A small resolver has a stator stack 4 mm thick, and each end needs an insulator between iron and winding. One design must serve both ends, so 1,000 a year.

The stack has eight poles, 4.4 mm wide, one every 45°. Measured from the axis, their shoes (8.2 mm wide) end at 16.4 mm and the slots' flat floors lie at 21.8 mm; slot corners have 0.5 mm radii. The winding, 0.12 mm wire at 7 V, builds up to 3 mm over the stack's ends and must not slip off inward or outward.

At one end, six 1 mm pins take the winding's ends, in a row at 2.1 mm pitch, 23.9 mm above the axis. They stand clear of the insulator by about 3 mm.

Room: a 53 mm bore around, 5.3 mm beyond the stack at the tighter end, and four 3 mm screws at 45° on a 48 mm circle. A 2 mm dowel also runs past both ends, 24.5 mm from the axis and 10° to one side of straight below, so both pin blocks point up. A 30 mm rotor passes through the middle. The varnished assembly is stationary.

Moulding makes the thin sleeves, the rim and the pin block in one piece. PA6 fills thin walls, takes varnish and insulates 7 V easily. The part comes from two plain mould halves, with 0.7° of draft on what stands up.

Sleeves 0.7 mm thick line the slots with 0.05 mm play. They are 1.9 mm long, so two insulators meet in the 4 mm stack with 0.2 mm to spare. A 0.8 mm cheek covers the stack's end.

An outer rim and eight inner lips rise to 3.8 mm, level with cheek plus winding, and hold the turns. The rim is an octagon 22.3 mm from the axis to its flats, which passes the screws by 0.2 mm.

The block reaches out to a radius of 26.2 mm, inside the 53 mm bore. Its six holes are blind, with 0.8 mm of plastic left between pin and iron. At the other end of the stack they stay empty.

CAD program (CadQuery, mm):

```python
"""Terminal insulator. A cheek on the stack's end at z = 0, with sleeves down into the slots, a rim and lips that hold the end turns, and a block for the terminals."""

import math
import cadquery as cq

SHEET = 0.5
POLES = 8
POLE_W = 4.4
SHOE_W, SHOE_BACK, SLOT_FLOOR = 8.2, 16.4, 21.8  # back and floor: from the axis, along a pole
PLASTIC_DRAFT = 0.7
COIL_PLAY = 0.05
SLEEVE_PLAY, SLEEVE_T, SLEEVE_L, SLEEVE_R = 0.05, 0.7, 1.9, 0.2  # the terminal insulator's sleeves in the slots
CHEEK_T, RIM_H, RIM_OUT, LIP_IN = 0.8, 3.8, 22.3, 16.0
WINDING_LINING = SLEEVE_PLAY + SLEEVE_T + COIL_PLAY
WINDING_IN, WINDING_OUT = SHOE_BACK + WINDING_LINING, SLOT_FLOOR - WINDING_LINING
TERMINALS = 6
TERMINAL_D = 1
TERMINAL_PITCH = 2.1
TERMINAL_R = 23.9
BLOCK_W, BLOCK_R = 13.6, 26.2


def row(count, pitch):
    return [(k - (count - 1) / 2) * pitch for k in range(count)]


def octagon(apothem):
    """With a side square to each pole."""
    radius = apothem / math.cos(math.pi / POLES)
    angles = [(2 * k + 1) * math.pi / POLES for k in range(POLES)]
    return (
        cq.Workplane("XY")
        .polyline([(radius * math.cos(a), radius * math.sin(a)) for a in angles])
        .close()
    )


def slots(inset, radius, growth=0):
    """The room between the poles, with the bore, when the iron is lined inset thick; radius rounds the slots' corners, growth widens the room all round."""
    floor, back = SLOT_FLOOR - inset + growth, SHOE_BACK + inset - growth
    pole, shoe = POLE_W / 2 + inset - growth, SHOE_W / 2 - growth
    lip = LIP_IN + growth
    outline = [
        (floor, -floor * math.tan(math.pi / POLES)),
        (floor, -pole),
        (back, -pole),
        (back, -shoe),
        (lip, -shoe),
        (lip, shoe),
        (back, shoe),
        (back, pole),
        (floor, pole),
    ]
    points = []
    for k in range(POLES):
        c, s = math.cos(2 * math.pi * k / POLES), math.sin(2 * math.pi * k / POLES)
        points += [cq.Vector(x * c - y * s, x * s + y * c, 0) for x, y in outline]
    room = cq.Wire.makePolygon(points, close=True)
    sharp = [math.hypot(lip, shoe), math.hypot(back, shoe)]
    corners = [
        v for v in room.Vertices()
        if all(abs(math.hypot(v.X, v.Y) - r) > 1e-3 for r in sharp)
    ]
    return room.fillet(radius + growth, corners)


lined, iron = slots(SLEEVE_PLAY + SLEEVE_T, SLEEVE_R), slots(SLEEVE_PLAY, SHEET)

# the slots' openings in the cheek, wider at the top by the draft
lined_top = slots(
    SLEEVE_PLAY + SLEEVE_T, SLEEVE_R, CHEEK_T * math.tan(math.radians(PLASTIC_DRAFT))
).moved(cq.Location((0, 0, CHEEK_T)))
openings = cq.Workplane(obj=cq.Solid.makeLoft([lined, lined_top], True))

sleeves = (
    cq.Workplane("XY").add(iron).toPending().extrude(-SLEEVE_L)
    .cut(cq.Workplane("XY").add(lined).toPending().extrude(-SLEEVE_L))
)

# the room for the end turns, above the cheek and around the lips
lip_t = WINDING_IN - COIL_PLAY - LIP_IN
lips = (
    cq.Workplane("XY")
    .polarArray(LIP_IN + lip_t / 2, 0, 360, POLES)
    .rect(lip_t, SHOE_W)
    .extrude(RIM_H, taper=PLASTIC_DRAFT)
)
winding = (
    octagon(WINDING_OUT + COIL_PLAY)
    .extrude(RIM_H, taper=-PLASTIC_DRAFT)
    .cut(lips)
    .cut(cq.Workplane("XY").circle(BLOCK_R).extrude(CHEEK_T))
)

block_side = math.sqrt(BLOCK_R**2 - (BLOCK_W / 2) ** 2)
block = (
    cq.Workplane("XY")
    .moveTo(-BLOCK_W / 2, RIM_OUT - 0.5)
    .lineTo(BLOCK_W / 2, RIM_OUT - 0.5)
    .lineTo(BLOCK_W / 2, block_side)
    .threePointArc((0, BLOCK_R), (-BLOCK_W / 2, block_side))
    .close()
    .extrude(RIM_H, taper=PLASTIC_DRAFT)
)

terminals = (
    cq.Workplane("XY", origin=(0, 0, CHEEK_T))
    .pushPoints([(x, TERMINAL_R) for x in row(TERMINALS, TERMINAL_PITCH)])
    .circle((TERMINAL_D + 0.1) / 2)
    .extrude(RIM_H - CHEEK_T)
)

result = (
    octagon(RIM_OUT)
    .extrude(RIM_H, taper=PLASTIC_DRAFT)
    .union(block)
    .cut(winding)
    .cut(openings)
    .union(sleeves)
    .cut(terminals)
)
```
